At the top of a palletizing robot's column, a folding bellows hangs from a steel plate, and its upper end needs protection from knocks and settling dust. The plate is 15 mm thick with its underside 3,033 mm above the floor; it is 348 mm wide, and its front edge lies 102 mm before the column's face. Each of its side edges has two M5 threads at mid-thickness, 25 and 75 mm before that face. The bellows is 340 mm wide and comes forward to 98 mm. The carriage's top can rise to 2,888 mm, with its buffer fully squeezed, and must never touch the cover, which carries no load and has to come off for changing the bellows. 100 a year.

The cover only has to stand in front of the folds, so it is one DC01 sheet, 2 mm thick, laser cut and bent twice into a U. Its inside matches the plate, 348 mm wide with the front at 102 mm, so the plate locates it and leaves the bellows 4 mm at front and sides.

The sides are 103 mm high and start at 2,950 mm. That hides the top 80 mm of the bellows and stays 62 mm above the carriage's highest point. The front edge rises in a shallow 14 mm arch.

Two M5 screws on each side go into the plate's edges, where a fitter reaches them without touching the bellows. The cut edges are broken by 0.5 mm for his hands, and powder coating protects the sheet.

CAD program (build123d, mm):

```python
"""Head cover; z = 0 is its lower edge, 2,950 mm above the floor, and y = 0 is the column's face."""

from build123d import *

CLEARANCE = {3: 3.4, 4: 4.5, 5: 5.5, 6: 6.6, 8: 9, 10: 11, 12: 13.5, 16: 18}
EDGE_BREAK = 0.5
BASE_T = 30
GROUT_T = 3
BASE_TOP = GROUT_T + BASE_T
COLUMN_L = 3000
TOP_Z = BASE_TOP + COLUMN_L
TOP_T = 15
HEAD_W, HEAD_FRONT, HEAD_REAR, HEAD_T = 352, -104, 10, 2
HEAD_Z, HEAD_SIDE_H, HEAD_ARCH = 2950, 103, 14
HEAD_SCREW_YS = (-75, -25)
UP = (0, 0, 1)
BACK = (0, 1, 0)
SIDES = (-1, 1)
CUT = Mode.SUBTRACT


def facing(at, normal):
    """A place on a face; holes and screws go in against the normal."""
    return Plane(origin=at, z_dir=normal, x_dir=(0, 1, 0) if abs(normal[0]) > 0.99 else (1, 0, 0) if abs(normal[0]) < 0.01 else UP).location


def outline(*corners, plane=Plane.XY):
    """A sketch through corners (u, v) or (u, v, radius)."""
    with BuildSketch(plane) as sketch:
        Polygon(*[c[:2] for c in corners], align=None)
        for u, v, radius in (c for c in corners if len(c) == 3):
            fillet(sketch.vertices().sort_by_distance((u, v, 0))[0], radius)
    return sketch.sketch


def folded(middle, t, r):
    """The corners of a bent sheet's section, from the line along its middle."""
    ways = [(Vector(b) - Vector(a)).normalized() for a, b in zip(middle, middle[1:])]
    sides = {1: [], -1: []}
    for point, before, after in zip(middle, ways[:1] + ways, ways + ways[-1:]):
        mitre = (before + after) / (1 + before.dot(after))
        turn = before.cross(after).Z
        for side, corners in sides.items():
            corner = (point[0] - side * mitre.Y * t / 2, point[1] + side * mitre.X * t / 2)
            corners.append(corner if abs(turn) < 1e-6 else (*corner, r if turn * side > 0 else r + t))
    return sides[1] + sides[-1][::-1]


def rod(d, z0, z1, mode=Mode.ADD):
    with Locations((0, 0, (z0 + z1) / 2)):
        Cylinder(d / 2, abs(z1 - z0), mode=mode)


def drilled(places, d, depth):
    with Locations(*places):
        rod(d, 0, -depth, CUT)


def cut_edges(t):
    """Where the two sides of a sheet of this thickness meet its cut faces."""
    narrow = [e for f in faces().filter_by(lambda f: 2 * f.area / f.outer_wire().length < t) for e in f.edges()]
    return [e for e in narrow if narrow.count(e) == 1]


def head_screws(z):
    return [facing((s * (HEAD_W / 2 - HEAD_T), y, z), (s, 0, 0)) for s in SIDES for y in HEAD_SCREW_YS]


dressed = True

x, y, flat = (HEAD_W - HEAD_T) / 2, HEAD_FRONT + HEAD_T / 2, HEAD_W / 2 - 4 * HEAD_T
with BuildPart() as cover:
    extrude(outline(*folded([(-x, HEAD_REAR), (-x, y), (x, y), (x, HEAD_REAR)], HEAD_T, 2 * HEAD_T)), HEAD_SIDE_H, dir=UP)
    with BuildSketch(Plane.XZ.offset(-HEAD_FRONT)):
        with BuildLine():
            ThreePointArc((-flat, HEAD_SIDE_H), (0, HEAD_SIDE_H + HEAD_ARCH), (flat, HEAD_SIDE_H))
            Line((-flat, HEAD_SIDE_H), (flat, HEAD_SIDE_H))
        make_face()
    extrude(amount=HEAD_T, dir=BACK)
    if dressed:
        chamfer(cut_edges(HEAD_T), EDGE_BREAK)
    drilled([p * Pos(0, 0, HEAD_T) for p in head_screws(TOP_Z + TOP_T / 2 - HEAD_Z)], CLEARANCE[5], HEAD_T)

result = cover.part
```
